Customers clamp their welding fixtures, up to 15 kg with the work, to a plate that rides on a slide's carriage. The carriage is 156 mm long (x) and 184 mm wide (y), but supports the plate only on two strips, from y 79 to 92 on each side; between them a fixed cover lies 4 mm lower and must never be touched. From the carriage's middle it offers M5 threads at x ±68, y ±85.5, and 4 mm dowels standing 5 mm high at (−50, −85.5) and (50, 85.5). Fixtures must go back to the same place after a change, weld spatter falls on everything, and positions repeat to 0.02 mm. Yearly need: 200.

The plate bridges 158 mm between the strips, so stiffness sets its thickness. At 10 mm, 150 N in the middle bends it by 0.014 mm; at 5 mm it would be eight times that, far above the 0.02 mm that the slide repeats to.

It is milled from 6061 plate to the carriage's outline, 156 x 184 mm. M5 screws sit in counterbores, so the top stays flat. Underneath, one reamed hole and one slot take the dowels: the hole sets the place and the slot the angle.

Fixtures get six M4 threads, at x 0 and ±54, y ±66, and two reamed 4 mm holes 130 mm apart for locating pins. All are blind, with 7 mm of useful depth, so no long screw or pin can reach the cover and no spatter falls through.

The part in build123d (millimetres):

```python
"""Fixture plate."""

import math
from collections import namedtuple
from build123d import *

PITCH = {2: 0.4, 3: 0.5, 4: 0.7, 5: 0.8, 6: 1, 8: 1.25}  # ISO 261 coarse
CLEARANCE = {2: 2.4, 3: 3.4, 4: 4.5, 5: 5.5, 6: 6.6, 8: 9}  # ISO 273 medium
COUNTERBORE = {2: 4.3, 3: 6, 4: 8, 5: 9.5, 6: 11, 8: 15}
SLOT_PLAY, SLOT_SPARE, SLOT_DEEPER = 0.02, 1, 0.5  # a dowel's room in its slot: across, each way along, and under its end
FACES = {"+X": (1, 0, 0), "-X": (-1, 0, 0), "+Y": (0, 1, 0), "-Y": (0, -1, 0), "+Z": (0, 0, 1), "-Z": (0, 0, -1)}
Holes = namedtuple("Holes", "kind d face level places depth through pitch head_d head_depth", defaults=(True, 0, 0, 0))


def counterbored(m, face, level, places, depth, sink=None):
    return Holes("counterbored", CLEARANCE[m], face, level, places, depth, True, 0, COUNTERBORE[m], sink or m + 0.5)


def tapped(m, face, level, places, depth, through=False, pitch=None):
    return Holes("tapped", m, face, level, places, depth, through, pitch or PITCH[m])


def reamed(d, face, level, places, depth, through=False):
    return Holes("reamed", d, face, level, places, depth, through)


def located(d, face, level, places, depth, through=False):
    """Goes over two dowels: a reamed hole sets the place, and a slot that points at it sets the angle, so their distance is free."""
    return Holes("located", d, face, level, places, depth, through)


def hole_and_slot(pair):
    """The reamed hole of such a pair, and the outline of its slot."""
    (first, second), r = [complex(*p) for p in pair.places], (pair.d + SLOT_PLAY) / 2
    along = (second - first) / abs(second - first)
    corners = [second + along * complex(a, b) for a, b, _ in oblong(*both(r + SLOT_SPARE), *both(r))]
    return pair._replace(kind="reamed", places=pair.places[:1]), [(c.real, c.imag, r) for c in corners]


def grid(firsts, seconds):
    return [(a, b) for a in firsts for b in seconds]


def both(half, middle=0):
    return (middle - half, middle + half)


def row(middle, pitch, count):
    return [middle + pitch * (k - (count - 1) / 2) for k in range(count)]


def oblong(a0, a1, b0, b1, r=0):
    return [(a0, b0, r), (a1, b0, r), (a1, b1, r), (a0, b1, r)]


CARRIAGE_L = 156
CARRIAGE_W = 184
PLATE_T = 10
PLATE_CORNERS = grid(both(68), both(85.5))
PLATE_DOWELS = [(-50, -85.5), (50, 85.5)]
PLATE = (*both(CARRIAGE_L / 2), *both(CARRIAGE_W / 2), 0, PLATE_T)
PLATE_HOLES = {"carriage": counterbored(5, "+Z", PLATE_T, PLATE_CORNERS, PLATE_T), "dowels": located(4, "-Z", 0, PLATE_DOWELS, 5)}
FIXTURE_HOLES = PLATE_HOLES | {  # blind, so that no pin or screw reaches the cover
    "clamps": tapped(4, "+Z", PLATE_T, grid(row(0, 54, 3), both(66)), 7),
    "pins": reamed(4, "+Z", PLATE_T, grid(both(65), [-66]), 7),
}


def segments(points):
    """A closed outline of corners (x, y) or (x, y, radius), as lines (start, end) and arcs (start, end, centre, turn)."""
    corners = []
    for k, p in enumerate(points):
        here, before, after = (complex(*q[:2]) for q in (p, points[k - 1], points[(k + 1) % len(points)]))
        if len(p) < 3 or not p[2]:
            corners.append((here, here))
            continue
        come, go = (here - before) / abs(here - before), (after - here) / abs(after - here)
        angle = math.atan2((go / come).imag, (go / come).real)
        back, turn = p[2] * math.tan(abs(angle) / 2), math.copysign(1, angle)
        corners.append((here - come * back, here + go * back, here - come * back + come * 1j * turn * p[2], turn))
    path = []
    for corner, following in zip(corners, corners[1:] + corners[:1]):
        if len(corner) > 2:
            path.append(corner)
        if abs(following[0] - corner[1]) > 1e-6:
            path.append((corner[1], following[0]))
    return path


def outline(points):
    """The sketch of such an outline."""
    with BuildSketch() as sketch:
        with BuildLine():
            for start, end, *arc in segments(points):
                ends = (start.real, start.imag), (end.real, end.imag)
                if arc:
                    RadiusArc(*ends, -arc[1] * abs(start - arc[0]))
                else:
                    Line(*ends)
        make_face()
    return sketch.sketch


def block(x0, x1, y0, y1, z0, z1, mode=Mode.ADD):
    with Locations((x0, y0, z0)):
        Box(x1 - x0, y1 - y0, z1 - z0, align=Align.MIN, mode=mode)


def mouths(holes):
    """Where the holes enter the piece."""
    return [{"X": (holes.level, a, b), "Y": (a, holes.level, b), "Z": (a, b, holes.level)}[holes.face[1]] for a, b in holes.places]


def seats(holes, *frames, sink=None):
    """Where the heads of the screws in these holes bear, for each placed copy of the piece."""
    down = holes.head_depth if sink is None else sink
    return [frame * Plane(p, z_dir=FACES[holes.face]).location * Pos(0, 0, -down) for frame in frames or [Pos()] for p in mouths(holes)]


def pilot(holes):
    """Diameter and depth that are drilled before a tap or a reamer."""
    if holes.kind == "tapped":
        return round(holes.d - holes.pitch + 0.001, 1), holes.depth + (0 if holes.through else 2 * holes.pitch)
    return round(holes.d - 0.2, 1), holes.depth + (0 if holes.through else 0.7)


def drill(*patterns):
    """Cuts hole patterns; threads are plain, at their major diameter."""
    for holes in patterns:
        if holes.kind == "located":
            holes, slot = hole_and_slot(holes)
            plane = {"X": Plane.YZ.offset(holes.level), "Y": Plane.XZ.offset(-holes.level), "Z": Plane.XY.offset(holes.level)}[holes.face[1]]
            extrude(plane * outline(slot), amount=holes.depth + SLOT_DEEPER, dir=-Vector(FACES[holes.face]), mode=Mode.SUBTRACT)
        r, head = holes.d / 2, holes.head_d / 2
        if holes.head_depth:
            side = [(head, 0), (head, -holes.head_depth), (r, -holes.head_depth)]
        else:
            side = [(head, 0), (r, r - head)] if head else [(r, 0)]
        side.append((r, -holes.depth))
        if holes.kind in ("tapped", "reamed") and not holes.through:
            d, depth = pilot(holes)
            side += [(d / 2, -holes.depth), (d / 2, -depth)]
        cutter = Solid.revolve((Plane.XZ * outline([(0, 0), *side, (0, side[-1][1])])).face(), 360, Axis.Z)
        add([place * cutter for place in seats(holes, sink=0)], mode=Mode.SUBTRACT)


size = PLATE
holes = FIXTURE_HOLES

with BuildPart() as piece:
    block(*size)
    drill(*holes.values())

result = piece.part
```
